Sprung hand tweezers for 150 mm silicon wafers have two arms joined at the back. The wafer lies on the front of this one. Measure x back from its tip; z = 0 is the inner face at the grip.

- Wafer: 0.675 mm thick, picked off a flat bench. Its rim must stop squarely at x = 9.2.
- Wafer seat: 28.4 mm wide, turned 3° towards the other arm from x = 30.
- Other arm: its pads land on the wafer between x = 4 and 8; behind them its plate comes down to 3.5 mm above the seat.
- Joint: flat on the other arm from x = 125 to 135, about 11 mm wide, turned 2.9° away from it.
- Loads: 20 N pinch at x = 76.3, with 5.6 N returned at x = 5.5; 10 N end-on bump.
- Under the wafer: no room, as it lies flat on the bench.
- Deionised water, isopropanol, 350 °C.
- 2,000 a year.

The arm has to be a spring, a handle and a thin shovel in one piece. Quarter-hard 316L does this without coating or heat treatment. It is laser cut, milled thinner on the outer face, then folded.

The grip is 1.8 mm thick so that it stays stiff. The spring ahead of the joint is 0.8 mm: 20 × 48.7 − 5.6 × 119.5 = 305 N mm gives 270 MPa there, against a yield of 515.

The seat is 0.5 mm thick, eased underneath to 0.35 mm at the tip. Its convex front carries a 1 mm bevel down to a 0.1 mm nose, which passes below the middle of the wafer's rim at 0.34 mm.

Two stops, each 2 mm wide, are folded up from the margins, with a 0.5 mm relief beside each. They stand 2.5 mm above the seat, 1 mm short of the other arm's plate. A 10 N bump at the top of one gives 330 MPa.

The stops' bends have a 0.3 mm inside radius, which ends below the middle of the rim, so the wafer stops squarely on their flat faces. A 0.5 mm radius would reach above the middle: a fully rounded rim would meet the curve about 0.12 mm short of x = 9.2 and ride up it if pushed. But 0.3 mm is tight for quarter-hard sheet 0.5 mm thick; fold an offcut first and look for cracks.

The part in CadQuery (millimetres):

```python
"""Lower arm, drawn upside down from how it is held: z rises towards the outer face, so the seat faces down and the stops point to -z."""

from math import cos, hypot, radians, sin, sqrt, tan
import cadquery as cq

LENGTH = 135
HEAD_W = 28.4
HEAD_END = 16.8
FLANK = [(HEAD_END, HEAD_W / 2, 0.8), (20.3, 4.8, 10), (34, 3.1, 50), (75, 6.2, 280), (108, 4.4, 250), (LENGTH, 5.8, 5.3)]  # x, y, radius
EDGE_R = 0.75
EDGE_TOP = 1.85  # the round runs out above the grip, and so meets it at a slight crease
TIP_T = 0.35  # the paddle is eased underneath to slip under a wafer
HEAD_T = 0.5
BOW_T = 1.2
GRIP_T = 1.8
SPRING_T = 0.8
HEEL_T = 0.55
LEAD_IN = 4
NECK_X = 17
GRIP_X = 42
GRIP_END = 98
SPRING_X = 116
BLEND = 2  # each way from a change of slope
KINK_R = 5
HEEL_X = 125  # behind it the arms lie flat on each other for the weld
SPREAD = 2.9  # degrees between each grip and the heel
BOW_X = 30
BOW = 3  # degrees by which each head turns back, so that the jaws lie flat on a wafer once the squeeze has bent the arms
GROOVES = 39
GROOVE_X = 57.3
GROOVE_PITCH = 1
CREST_R = 0.45
ROOT_R = 0.15
GROOVE_SLOPE = 50  # degrees, where crest and root meet
BEND_R = 0.3  # ends below the middle of a wafer's rim, which so meets the stop's flat face
FOLD_DRAFT = 3  # degrees short of square
DROP = 4  # height of the block that trims the bevel's cutter
PADDLE = 9.2
PADDLE_R = 45
PADDLE_CORNER_R = 1
NOSE_T = 0.1  # a bevel on top brings the front edge well below the middle of a wafer's rim
BEVEL = 1  # short, since a level wafer tips about its crest
STOP_H = 3
STOP_W = 2
RELIEF = 0.5
STOP_ROOT = PADDLE - BEND_R - RELIEF / 5
STOP_Y = (HEAD_W - STOP_W) / 2
HEAD = cq.Location((BOW_X, 0, 0)) * cq.Location((0, 0, 0), (0, 1, 0), -BOW) * cq.Location((-BOW_X, 0, 0))
HEEL = cq.Location((HEEL_X, 0, 0)) * cq.Location((0, 0, 0), (0, 1, 0), -SPREAD) * cq.Location((-HEEL_X, 0, 0))
STATIONS = [(NECK_X, HEAD_T), (BOW_X, BOW_T), (GRIP_X, GRIP_T), (GRIP_END, GRIP_T), (SPRING_X, SPRING_T), (HEEL_X, SPRING_T), (LENGTH, HEEL_T)]
LOWER_STATIONS = [(0, TIP_T), (LEAD_IN, HEAD_T), *STATIONS]
LEAN = tan(radians(FOLD_DRAFT))
STOP_LINE = [(STOP_ROOT, HEAD_T / 2), (PADDLE + HEAD_T / 2, HEAD_T / 2),
             (PADDLE + HEAD_T / 2 + STOP_H * LEAN, HEAD_T - STOP_H)]


def bowed(x, z):
    """Where a point of the flat arm's side lies once the arm is bowed."""
    place = HEAD if x < BOW_X else HEEL if x > HEEL_X else cq.Location()
    point = (place * cq.Location((x, 0, z))).toTuple()[0]
    return point[0], point[2]


def rounded(plane, points, radii):
    """A closed outline through the points, with a radius for each but the first and last."""
    corners = [cq.Vector(p) for p in points]
    outline = plane.moveTo(corners[0].x, corners[0].y)
    for a, b, c, radius in zip(corners, corners[1:], corners[2:], radii):
        u, v = (b - a).normalized(), (c - b).normalized()
        setback = radius * tan(u.getAngle(v) / 2) if radius else 0
        start, end = b - u * setback, b + v * setback
        outline = outline.lineTo(start.x, start.y)
        if radius:
            outline = outline.tangentArcPoint((end.x, end.y), relative=False)
    return outline.lineTo(corners[-1].x, corners[-1].y).close()


def plan():
    """The outline of both arms, with the head still square."""
    flank = [(0, HEAD_W / 2), *[c[:2] for c in FLANK]]
    radii = [c[2] for c in FLANK]
    return rounded(
        cq.Workplane("XY", origin=(0, 0, -EDGE_TOP)),
        flank + [(x, -y) for x, y in reversed(flank)],
        radii + radii[::-1],
    )


def side(stations):
    """The side of an arm: a thick grip that runs down to the head and to the spring."""
    outer = [cq.Vector(bowed(*s)) for s in stations]
    inner = [cq.Vector(bowed(x, 0)) for x in (stations[0][0], BOW_X, HEEL_X, stations[-1][0])]
    runs = [b - a for a, b in zip(outer, outer[1:])]
    turns = [u.getAngle(v) for u, v in zip(runs, runs[1:])]
    radii = [KINK_R if x in (BOW_X, HEEL_X) else BLEND / tan(a / 2) for (x, _), a in zip(stations[1:], turns)]
    return rounded(
        cq.Workplane("XZ", origin=(0, HEAD_W, 0)),
        outer + inner[::-1],
        radii + [0, 0, KINK_R, KINK_R],
    )


def fold(line):
    """The side of a folded part of the head."""
    root, bend, toe = [cq.Vector(bowed(*p)) for p in line]
    u, v = (bend - root).normalized(), (toe - bend).normalized()
    m = cq.Vector(-u.y, u.x) * (HEAD_T / 2)
    n = cq.Vector(-v.y, v.x) * (HEAD_T / 2)
    mitre = (m + n) * (1 / (1 + u.dot(v)))
    return rounded(
        cq.Workplane("XZ", origin=(0, STOP_W / 2, 0)),
        [root + m, bend + mitre, toe + n, toe - n, bend - mitre, root - m],
        [BEND_R + HEAD_T, 0, 0, BEND_R],
    )


def arm(stations):
    """Heel, spring, serrated grip, neck and flat head."""
    slope = radians(GROOVE_SLOPE)
    half = (CREST_R + ROOT_R) * sin(slope)
    depth = (CREST_R + ROOT_R) * (1 - cos(slope))
    crest_x = half - CREST_R * sin(slope / 2)
    crest_z = -CREST_R * (1 - cos(slope / 2))
    root_x = ROOT_R * sin(slope)
    root_z = -CREST_R * (1 - cos(slope))
    groove = (
        cq.Workplane("XZ", origin=(0, HEAD_W, 0))
        .moveTo(-half, 0)
        .threePointArc((-crest_x, crest_z), (-root_x, root_z))
        .threePointArc((0, -depth), (root_x, root_z))
        .threePointArc((crest_x, crest_z), (half, 0))
        .close()
        .extrude(2 * HEAD_W)
        .val()
    )
    grooves = cq.Compound.makeCompound(
        [groove.moved(cq.Location((GROOVE_X + i * GROOVE_PITCH, 0, GRIP_T))) for i in range(GROOVES)]
    )
    return (
        plan()
        .extrude(2 * EDGE_TOP)
        .faces(">Z")
        .edges()
        .fillet(EDGE_R)
        .intersect(side(stations).extrude(2 * HEAD_W))
        .cut(grooves)
    )


def paddle(end):
    """The lower head: a convex paddle whose margins run back to end and give the stops, each with a round-ended relief."""
    back = end + LENGTH
    neck_y = STOP_Y - STOP_W / 2 - RELIEF
    # centre of the corner round, and where it meets the front edge
    corner_y = HEAD_W / 2 - PADDLE_CORNER_R
    corner_x = PADDLE_R - sqrt((PADDLE_R - PADDLE_CORNER_R) ** 2 - corner_y ** 2)
    reach = PADDLE_R / hypot(PADDLE_R - corner_x, corner_y)
    front_x = PADDLE_R - (PADDLE_R - corner_x) * reach
    front_y = corner_y * reach
    return (
        cq.Workplane("XY", origin=(0, 0, -HEAD_W))
        .moveTo(back, neck_y)
        .lineTo(end, neck_y)
        .threePointArc((end - RELIEF / 2, neck_y + RELIEF / 2), (end, neck_y + RELIEF))
        .lineTo(end, HEAD_W / 2)
        .lineTo(corner_x, HEAD_W / 2)
        .tangentArcPoint((front_x, front_y), relative=False)
        .threePointArc((0, 0), (front_x, -front_y))
        .tangentArcPoint((corner_x, -HEAD_W / 2), relative=False)
        .lineTo(end, -HEAD_W / 2)
        .lineTo(end, -neck_y - RELIEF)
        .threePointArc((end - RELIEF / 2, -neck_y - RELIEF / 2), (end, -neck_y))
        .lineTo(back, -neck_y)
        .close()
    )


def bevel():
    """What the bevel takes off the paddle's front edge, on the wafer's side."""
    depth = TIP_T - NOSE_T
    ring = (
        cq.Workplane("XZ")
        .polyline([(2 * BEVEL, -depth), (-BEVEL / 5, 1.2 * depth), (-BEVEL, -depth)])
        .close()
        .revolve(360, (PADDLE_R, 0, 0), (PADDLE_R, 1, 0))
        .intersect(cq.Workplane("XY").box(PADDLE, 2 * HEAD_W, DROP))
    )
    return ring.val().moved(HEAD)


stop = fold(STOP_LINE).extrude(STOP_W)

lower = (
    arm(LOWER_STATIONS)
    .intersect(cq.Workplane(obj=paddle(STOP_ROOT).extrude(2 * HEAD_W).val().moved(HEAD)))
    .cut(cq.Workplane(obj=bevel()))
    .union(stop.translate((0, STOP_Y, 0)))
    .union(stop.translate((0, -STOP_Y, 0)))
)

result = lower
```
